We need the right hand of a child-sized dancing robot: a closed fist that doesn't move. It swings among children, so it must be soft all through.

Datum is the middle of the forearm's end face, x outward along the arm. The forearm ends in an oval, 31 mm from palm side to back of hand and 33 from thumb side to little-finger side. Over 20 mm up the arm it grows to 40 by 38. A hard tongue stands out of it, 12 long, 22 wide toward the thumb and 8 thick. It has pilot holes for two 2.2 mm tapping screws at x = 6.5, 6.5 to each side, driven from the palm. Two more pilot holes enter the forearm from the little-finger side at x = −15.5, 6.5 to each side of the middle.

A 0.3 kg weight may hang on the hand; in a fast swing it pulls with 12 N. We build 3,000 a year.

Softness all through rules out a shell over a hard core, so the fist is one solid piece of compression-moulded silicone. The thumb lies on the palm so that it makes no undercut, and the fingers curl over it. By themselves they would leave a gap 5 to 8 mm wide between them and the thumb, right through the fist from side to side, where a child's finger can catch. The hollow inside the fingers is therefore filled with silicone from the palm to the finger tips, 43 mm wide; at either side only a shallow dish stays, up to 4 mm deep.

A socket 12.5 mm deep takes the tongue with at least 0.05 mm round it. The two palm screws sit in wells, and about 6 mm of silicone lies between each head and the tongue. The screws go 7 mm into the tongue, square to the pull, so the 12 N can't draw the fist off.

Rubber held only at the tongue would gape at the wrist when the hand is pulled sideways. A tab 23 mm wide and 4 thick therefore runs 21 mm up the little-finger side of the forearm and takes the other two screws. Its inner face follows the forearm's taper with 0.4 mm of room. The screws' seats lie 2.9 mm under the tab's face, so their heads, 1.8 mm high, end about 1 mm below it. In a tab 1.8 mm thick the seats would be only 0.6 mm deep and the heads would stand about 1.2 mm proud: bare metal on a hand that swings among children.

Three grooves, 2 mm wide and about 1 deep, mark the four fingers.

The part in build123d (millimetres):

```python
"""Right fist."""

import math
from dataclasses import dataclass, field
from functools import cache
from build123d import *

FOREARM = 118
DRAFT = 1.5  # degrees, where a shape isn't given its own
GROOVE_WIDTH, GROOVE_DEPTH = 1.0, 0.5
ARM_EAR_R = 25
ARM_EAR_HALF = 33
FOREARM_ROWS = [(-FOREARM, -16.5, 16.5, 15.5, 2), (-98, -19, 19, 20, 2.1), (-72, -23, 23, 27, 2.8), (-50, -26, 26, 31.5, 4.4), (-20, -25.5, 25.5, ARM_EAR_HALF, 7),
                (ARM_EAR_R, -25, 25, ARM_EAR_HALF, 8)]
TONGUE = (12, 22, 4)
WRIST_SCREWS = [(6.5, -6.5), (6.5, 6.5)]
LAPPET, LAPPET_SCREWS, LAPPET_SEAT = (21, 23, 4), [(-15.5, -6.5), (-15.5, 6.5)], 19  # the fist's tab over the little-finger side of the forearm
FINGER_GROOVES, KNUCKLES = (-12, 0, 12), 37
FIST_PATH = [(0, 0, 15.5, 16.5, 16.5), (9, -0.5, 15, 17.5, 17.5), (20, -6, 12, 22, 22), (33, -12, 9, 25, 25), (45, -9, 8.5, 25.5, 25), (51, 2, 8, 25, 24),
             (49, 14, 7.5, 24, 23), (42, 22, 7, 23, 21), (35, 25, 5.5, 21, 19), (32, 26, 2.5, 17, 15)]
THUMB_PATH = [(9, 3, 8, 12, 9), (16, 6, 9, 20, 12), (23, 9, 9, 24, 12), (30, 9, 7.5, 22, 10), (34, 8, 3, 17, 6)]  # lies on the palm without an undercut
# Fills the hollow inside the fingers: an outline that lies buried in palm and fingers, its ends toward the thumb's side and the other, and its draft.
FILLING, FILLING_ENDS, FILLING_DRAFT = [(24, -8), *(row[:2] for row in FIST_PATH[3:8]), (33, 25.5)], (22, -21), 10


def slope(degrees=DRAFT):
    return math.tan(math.radians(degrees))


def even(rows, count):
    """Rows at even steps, on curves that pass through the given ones and never overshoot them."""
    steps = [math.hypot(b[0] - a[0], max(abs(v - u) for u, v in zip(a[1:4], b[1:4]))) for a, b in zip(rows, rows[1:])]
    rates = [[(v - u) / h for u, v in zip(a, b)] for a, b, h in zip(rows, rows[1:], steps)]
    slopes = [rates[0], *([2 * p * q / (p + q) if p * q > 0 else 0 for p, q in zip(a, b)] for a, b in zip(rates, rates[1:])), rates[-1]]
    out = []
    for i in range(count):
        s, k = i * sum(steps) / (count - 1), 0
        while k < len(steps) - 1 and s > steps[k]:
            s, k = s - steps[k], k + 1
        t, h = s / steps[k], steps[k]
        out.append([(1 + 2 * t) * (1 - t) ** 2 * a + t * (1 - t) ** 2 * h * p + t * t * (3 - 2 * t) * b + t * t * (t - 1) * h * q
                    for a, b, p, q in zip(rows[k], rows[k + 1], slopes[k], slopes[k + 1])])
    return out


def finger(path, count=20):
    """A soft, rounded limb of the fist along a path in the plane z = 0."""
    rows, sections = even(path, count), []
    for _ in range(2):
        rows = [rows[0], *([(a + 2 * b + c) / 4 for a, b, c in zip(*rows[k:k + 3])] for k in range(count - 2)), rows[-1]]
    for k, (x, y, half, up, down) in enumerate(rows):
        a, b = rows[max(k - 1, 0)], rows[min(k + 1, count - 1)]
        across = Vector(a[1] - b[1], b[0] - a[0], 0).normalized() if k else Vector(0, 1, 0)
        n, points = min(max(1.3 * up / half, 2), 3.4), []
        for j in range(20):
            c, s = math.cos(j * math.pi / 10 + 0.5), math.sin(j * math.pi / 10 + 0.5)
            r = (abs(c) ** n + abs(s) ** n) ** (-1 / n)
            points.append(Vector(x, y, r * s * (up if s > 0 else down)) + across * (r * c * half))
        sections.append(Wire([Edge.make_spline(points, periodic=True, parameters=list(range(21)))]))
    return Solid.make_loft(sections)


def turned(*points, at=(0, 0)):
    """A solid of revolution about z through (radius, z) points."""
    face = Face(Wire.make_polygon([(r, 0, z) for r, z in points]))
    return Solid.revolve(face, 360, Axis.Z).moved(Pos(*at) * Rot(0, 0, 37))


def outline(points, r=0.0, z=0.0):
    """A closed outline with rounded corners; a point's third number is its own radius."""
    face = Face(Wire.make_polygon([(p[0], p[1], z) for p in points]))
    for p in points:
        if radius := p[2] if len(p) > 2 else r:
            face = face.fillet_2d(radius, [face.vertices().sort_by_distance((p[0], p[1], z))[0]])
    return face


def wedge(points, z0, z1, r=0.0, draft=DRAFT):
    """A drafted prism: the outline at z0, narrower toward z1 (wider with a negative draft)."""
    face = outline(points, r, z0)
    face = face if face.normal_at().Z * (z1 - z0) > 0 else -face
    if not draft:
        return Solid.extrude(face, (0, 0, z1 - z0))
    shift, turn = abs(z1 - z0) * slope(draft), math.copysign(1, sum(a[0] * b[1] - a[1] * b[0] for a, b in zip(points, [*points[1:], points[0]])))
    far = []
    for a, p, b in zip([points[-1], *points], points, [*points[1:], points[0]]):
        u, v = Vector(p[0] - a[0], p[1] - a[1]).normalized(), Vector(b[0] - p[0], b[1] - p[1]).normalized()
        move = Vector(-u.Y - v.Y, u.X + v.X) * (turn * shift / (1 + u.dot(v)))
        radius = p[2] if len(p) > 2 else r
        far.append((p[0] + move.X, p[1] + move.Y, radius and max(radius - shift * math.copysign(1, turn * u.cross(v).Z), 0.3)))
    return Solid.make_loft([outline(points, r, z0).outer_wire(), outline(far, 0, z1).outer_wire()], ruled=True)


def rectangle(x0, x1, y0, y1):
    return [(x0, y0), (x1, y0), (x1, y1), (x0, y1)]


def block(x0, x1, y0, y1, z0, z1):
    return Solid.make_box(x1 - x0, y1 - y0, z1 - z0, Plane((x0, y0, z0)))


def one(shape):
    """The result of a boolean as one shape."""
    solids = shape.solids()
    return solids[0] if len(solids) == 1 else Compound(list(solids))


def joined(*solids):
    return one(solids[0].fuse(*solids[1:])) if len(solids) > 1 else solids[0]


ALONG_X, ALONG_Y = Rot(0, 90, 0), Rot(-90, 0, 0)  # turn z into x, and into y


def polar(r, angle):
    return r * math.cos(math.radians(angle)), r * math.sin(math.radians(angle))


def reflected(v, plane):
    return v - plane.z_dir * 2 * v.dot(plane.z_dir)


@dataclass
class Casting:
    """A piece drawn along z: as it leaves the die, all that lies above the parting, its gate, and what is machined."""
    raw: Solid
    above: Solid
    cuts: list = field(default_factory=list)
    gate: tuple = ((0, 1), 0)  # toward which side, and the parting's height there
    slides: dict = field(default_factory=dict)
    pull: int = 1

    def part(self):
        with BuildPart() as piece:
            add(self.raw)
            for kinds in (("face", "slot"), ("bore",), ("drill", "ream", "tap", "sink")):
                if tools := [cut.solid() for cut in self.cuts if cut.kind in kinds]:
                    add(tools, mode=Mode.SUBTRACT)
        return piece.part

    def mirrored(self, plane):
        gate = reflected(Vector(*self.gate[0], self.gate[1]), plane)
        return Casting(self.raw.mirror(plane), self.above.mirror(plane), [cut.mirrored(plane) for cut in self.cuts],
                       ((gate.X, gate.Y), gate.Z), {way: s.mirror(plane) for way, s in self.slides.items()}, round(reflected(Vector(0, 0, 1), plane).Z))


FAR = 400


def above(z):
    return block(-FAR, FAR, -FAR, FAR, z, FAR)


def cuff(*stations):
    """The taper of the forearm's end, in the fist's frame; a station is a place along the arm and what is added all round."""
    (x0, _, wide, high, _), (x1, _, wider, higher, _) = FOREARM_ROWS[:2]
    grown = lambda a, b, x, more: a + (b - a) * min(x, 0) / (x0 - x1) + 0.4 + more
    ovals = [[Vector(x, c * grown(high, higher, x, more), s * grown(wide, wider, x, more)) for c, s in (polar(1, a) for a in range(75, 435, 20))] for x, more in stations]
    return Solid.make_loft([Wire([Edge.make_spline(points, periodic=True, parameters=list(range(19)))]) for points in ovals], ruled=True)


@cache
def fist():
    """The right fist: x along the arm from the wrist, y toward the palm, z toward the thumb."""
    long, wide, thick = TONGUE
    socket = ALONG_X * wedge(rectangle(-wide / 2 - 0.05, wide / 2 + 0.05, -thick - 0.05, thick + 0.05), long + 0.5, -1, 0.4, -0.5)
    pins = [Pos(x, 0, z) * ALONG_Y * turned((0, thick - 1), (1.2, thick - 1), (1.2, 10), (2.4, 10), (2.4, 70), (0, 70)) for x, z in WRIST_SCREWS]
    under = finger([(x, y, *(v - 2 * GROOVE_DEPTH for v in sizes)) for x, y, *sizes in FIST_PATH])
    fingers = [(KNUCKLES, -40), (100, -40), (100, 40), (KNUCKLES, 40), (KNUCKLES, 24), *(row[:2] for row in FIST_PATH[7:3:-1]), (KNUCKLES, -11)]
    grooves = [one(wedge(fingers, z - GROOVE_WIDTH, z + GROOVE_WIDTH, draft=0).cut(under)) for z in FINGER_GROOVES]
    reach, across, skin = LAPPET
    lappet = one(cuff((5, -0.5), (0, skin), (-reach - 1, skin)) & wedge(rectangle(-reach, 15, -across / 2, across / 2), -8, -30, 7))
    forearm = cuff((0, 0), (-50, 0))
    seats = [turned((0, -14), (1.2, -14), (1.25, -LAPPET_SEAT), (2.4, -LAPPET_SEAT), (2.5, -24), (0, -24), at=p) for p in LAPPET_SCREWS]
    filling = [wedge(FILLING, 0, z, draft=FILLING_DRAFT) for z in FILLING_ENDS]
    raw = one(joined(one(finger(FIST_PATH).cut(*grooves)), finger(THUMB_PATH, 10), one(lappet.cut(forearm, *seats)), *filling).cut(socket, *pins))
    wrist = joined(socket, forearm)
    comb = one(wedge(fingers, FINGER_GROOVES[0] - 3, FINGER_GROOVES[-1] + 3, draft=0).cut(raw))
    return Casting(raw, above(0), gate=((1, 0), 0), slides={"+Y": joined(*[one(p.cut(socket)) for p in pins], block(0, 13, 69, 75, -12, 12)), "-X": wrist, "+X": comb})


result = fist().part()
```
